A roof is needed over the fork motor of a toy robot. It guards the motor, takes a child's hand and stops the raised fork. 10,000 a year, indoor use, no glue.

Datum: midway between the two side plates, at their slots; forward and up from the roof's underside, in mm.
- The side plates are 4 thick and 18.8 apart. Each has a slot 10 long, narrowed by ribs from 2.6 to 2.3 high.
- The gearbox's flat top is 0.05 below the roof from 12 to 45 ahead. The motor runs back to 16.5 behind.
- The raised fork lands across the full width, 24.8 ahead, 2.5 above the underside, with 17 N.
- A hand presses with 50 N at the datum.
- The fork's pivot is 38 ahead and 11.3 below. Its cross tie sweeps as near as 18.2 to the pivot.

Both the slots and the fork's landing height ask for a piece 2.5 mm thick, so I cut it by laser from plywood of that size.

It is 18.8 mm wide, filling the space between the plates, and 68.5 mm long. The rear end lies 20.5 mm back and covers the motor. The front end lies 48 mm ahead: its upper corner is then 17 mm from the pivot, and the sweeping tie misses it by about 1 mm.

One tab on each side, 10 mm wide and 4 mm long, passes through a plate and ends flush. A 50 N hand puts 25 N on each tab, acting about 2 mm from its root: 25 x 2 / (10 x 2.5² / 6) = 5 MPa. At mid-span, over a palm's 20 mm, it is 25 x 11.4 / (20 x 2.5² / 6) = 14 MPa. Three-ply birch bears about 60 MPa along its face grain, but only about 10 across it. So the face grain must run from tab to tab, and the roof then stands both; with the grain lengthwise it could crack at mid-span.

The fork lands where the gearbox lies just below, so the roof bends 0.05 mm and then rests on it. It needs no tabs there.

CAD program (build123d, mm):

```python
"""Cradle cap. Origin in the middle, between its tabs."""

from build123d import *

THIN = 2.5                  # birch modelling ply
THICK = 4                   # the side plates, which the tabs pass through
LEAD_IN = 0.4               # on the corners of tabs
BOX_W = 18.8
LID_REAR = 23.5
LID_FRONT = 92
LID_TAB_Y, LID_TAB = 44, 10


def rounded_outline(*corners):
    """A closed outline through (x, y) or (x, y, radius)."""
    with BuildSketch(mode=Mode.PRIVATE) as outline:
        with BuildLine():
            Polyline(*(c[:2] for c in corners), close=True)
        make_face()
        for x, y, radius in (c for c in corners if len(c) == 3):
            fillet(outline.vertices().sort_by_distance((x, y, 0))[0], radius)
    face = outline.face()
    return face if face.normal_at().Z > 0 else -face


def tab(width, length):
    """A tab that stands on the origin and points along +y, with its lead-in."""
    w = width / 2
    return rounded_outline((-w, 0), (w, 0), (w, length - LEAD_IN), (w - LEAD_IN, length),
                           (LEAD_IN - w, length), (-w, length - LEAD_IN))


with BuildPart() as cap:
    with BuildSketch():
        with Locations((0, LID_REAR - LID_TAB_Y)):
            Rectangle(BOX_W, LID_FRONT - LID_REAR, align=(Align.CENTER, Align.MIN))
        with PolarLocations(BOX_W / 2, 2):
            add(tab(LID_TAB, THICK), rotation=-90)
    extrude(amount=THIN)

result = cap.part
```
